Job: the swinging half of a hand-folded joint in a drone's spray boom. It carries a 20 mm carbon tube (h9) with a nozzle 314 mm out, swings 180° and must catch by itself when opened. 600 a year.

Take the tube axis at the split plane as origin, x outward, y sideways, z up. The fixed half fills the space behind x = 0:
- a flange face 23 mm square
- a knuckle 10 mm high about z = 0, radius 4, bored for a 4 mm upright pin at y = -16, with a washer 0.8 mm thick when squeezed above and below
- a stop face on the knuckle's arm at y = -20.2, for the folded position
- a sprung plunger at (-5, 17), its 3 mm pin reaching down to z = -2 and lifting 4 mm. Its mount's underside is at z = 2.

Knocks bring up to 2 N m. The nozzle may wander 2 mm at most from play in the catch. Everything gets wet with spray.

To catch unaided, this half has to lift the plunger as it arrives. A lug reaches 15 mm back past the split plane, under the plunger. Its 30° ramp starts at z = -2.5, just below the pin's tip, and climbs 4 mm to a flat at z = 1.5. There the pin drops into a 3.3 mm hole.

The hole lies 33 mm from the hinge, so 2 N m puts 60 N on the pin. The flange stops the boom one way; 0.15 mm of play the other way becomes 1.4 mm at the nozzle.

Two ears hold the hinge pin, with 11.6 mm between them for knuckle and washers. The space behind is cut back to a wall 4.2 mm from the pin axis, which lands on the fixed stop at 180°.

The tube sits 22 mm deep in a slit sleeve bored 20.1 mm, closed by one M3 screw. Milling from 6061 makes ramp, ears and sleeve in one anodised piece without tooling.

The model, in CadQuery:

```python
"""Boom fold outer."""

from math import radians, tan
import cadquery as cq

M3 = 3
M3_CLEAR = 3.2
LEAD_IN = 0.4  # chamfer at the mouth of a seat
SLIT, SAW_R, SAW_OVER = 1.5, 20, 2  # pinch slits, the saw that leaves their run-out, and how far it goes into the bore
PINCH_DROP, LUG_DROP, PINCH_PITCH = 3.5, 7.5, 8  # screw and lug below a sleeve; between two screws
PLAY = 0.1  # of a clamp seat over its h9 tube
WASHER_SQUEEZE = 0.2  # of the polyurethane washers in each hinge: about 1 N m of friction keeps a folded arm or boom folded
TUBE = 20


class BOOM_FOLD:
    length, tube, sleeve, flange, thick, seat = 31, TUBE, 23, 23, 10, 22
    hinge, knuckle, pin, middle, washer = 16, 4, 4, 5, 1
    lug, lug_x, lug_l, screws, slit_x, way = 5, 24.5, 7, 1, 23, 14


BOOM_CHAMFER = 6.5
BOOM_STOP = 4.2
CATCH_AT = (-5, 17)
CATCH_LUG = 5
CATCH_Z = (-4, 2, 8)
CATCH_HOLE, CATCH_GAP = 3.3, 0.5
RAMP_FROM, RAMP_H, RAMP_ANGLE = -8, 4, 30  # lifts the catch pin as the boom swings out


def octagon(x, y, cut):
    return [(x, y - cut), (x - cut, y), (cut - x, y), (-x, y - cut), (-x, cut - y), (cut - x, -y), (x - cut, -y), (x, cut - y)]


def pinch_stations(lug_x, screws):
    return [lug_x + PINCH_PITCH * (k - (screws - 1) / 2) for k in range(screws)]


def saw_z(fold):
    return SAW_OVER - fold.tube / 2 - SAW_R


def pinch_cuts(fold, stations, slit_x, way):
    """The slit under a sleeve along x, and the holes across it: clear in the +y ear, tapped in the other."""
    slit = (
        cq.Workplane("XZ")
        .center(slit_x + way * SAW_R, saw_z(fold))
        .slot2D(4 * SAW_R, 2 * SAW_R)
        .extrude(SLIT / 2, both=True)
    )
    screws = cq.Workplane("XZ", origin=(0, 0, -fold.sleeve / 2 - PINCH_DROP)).pushPoints([(x, 0) for x in stations])
    clear = screws.circle(M3_CLEAR / 2).extrude(-fold.lug, combine=False)
    tapped = screws.circle(M3 / 2).extrude(fold.lug, combine=False)
    return slit.union(clear).union(tapped)


def tube_seat(size, depth):
    """The seat of a tube below z = 0, with its lead-in."""
    r = (size + PLAY) / 2
    return (
        cq.Workplane("XZ")
        .polyline([(0, 0), (r + LEAD_IN, 0), (r, -LEAD_IN), (r, -depth), (0, -depth)])
        .close()
        .revolve(360, (0, 0, 0), (0, 1, 0))
    )


def fold_sleeve(fold, way, corner):
    """What both halves of a fold share: flange on x = 0, chamfered sleeve along way, seat and pinch lug."""
    side, beside_lug = fold.sleeve / 2, fold.sleeve / 2 - fold.lug - 1.5
    outline = octagon(side, side, corner)[:4] + octagon(side, side, min(corner, beside_lug))[4:]
    sleeve = cq.Workplane("YZ").polyline(outline).close().extrude(way * fold.length)
    flange = cq.Workplane("YZ").rect(fold.flange, fold.sleeve).extrude(way * fold.thick)
    lug = (
        cq.Workplane("XY", origin=(way * fold.lug_x, 0, -fold.sleeve / 2))
        .rect(fold.lug_l, 2 * fold.lug)
        .extrude(-LUG_DROP)
    )
    seat = (
        tube_seat(fold.tube, fold.seat)
        .rotate((0, 0, 0), (0, 1, 0), 90 * way)
        .translate((way * fold.length, 0, 0))
    )
    bore = cq.Workplane("YZ").circle(fold.way / 2).extrude(way * fold.length)
    return (
        sleeve.union(flange)
        .union(lug)
        .cut(seat)
        .cut(bore)
        .cut(pinch_cuts(fold, pinch_stations(way * fold.lug_x, fold.screws), way * fold.slit_x, way))
    )


def fork_gap(fold):
    return fold.middle + fold.washer - WASHER_SQUEEZE


def fold_ears(fold, wall, depth):
    """The two ears of a moving half. Between them it is cut back to wall from the pin, out to x = depth."""
    knuckle = cq.Workplane("XY").center(0, -fold.hinge).circle(fold.knuckle).extrude(fold.sleeve / 2, both=True)
    web = (
        cq.Workplane("XY")
        .box(fold.thick, fold.hinge - fold.flange / 2 + fold.knuckle, fold.sleeve, centered=(False, False, True))
        .translate((0, -fold.hinge - fold.knuckle, 0))
    )
    pin = cq.Workplane("XY").center(0, -fold.hinge).circle(fold.pin / 2).extrude(fold.sleeve, both=True)
    gap = (
        cq.Workplane("XY")
        .box(3 * fold.thick, 3 * fold.thick, 2 * fork_gap(fold), centered=(False, False, True))
        .translate((depth - 3 * fold.thick, wall - fold.hinge - 3 * fold.thick, 0))
    )
    return knuckle.union(web).cut(pin).cut(gap)


RAMP_TIP = RAMP_FROM - RAMP_H / tan(radians(RAMP_ANGLE))

fold, edge, low, top = BOOM_FOLD, CATCH_AT[1] + CATCH_LUG, CATCH_Z[0], CATCH_Z[1] - CATCH_GAP
catch = (
    cq.Workplane("XZ", origin=(0, edge, 0))
    .polyline([(fold.thick, low), (fold.thick, top), (RAMP_FROM, top), (RAMP_TIP, top - RAMP_H), (RAMP_TIP, low)])
    .close()
    .extrude(edge - fold.flange / 2)
)
clearance = (
    cq.Workplane("XY")
    .box(-RAMP_TIP, fold.flange / 2 + CATCH_GAP, fold.sleeve, centered=(False, False, True))
    .translate((RAMP_TIP, 0, 0))
)
catch_hole = cq.Workplane("XY").center(*CATCH_AT).circle(CATCH_HOLE / 2).extrude(fold.sleeve, both=True)

result = (
    fold_sleeve(fold, 1, BOOM_CHAMFER)
    .union(fold_ears(fold, BOOM_STOP, fold.thick))
    .union(catch)
    .cut(clearance)
    .cut(catch_hole)
)
```
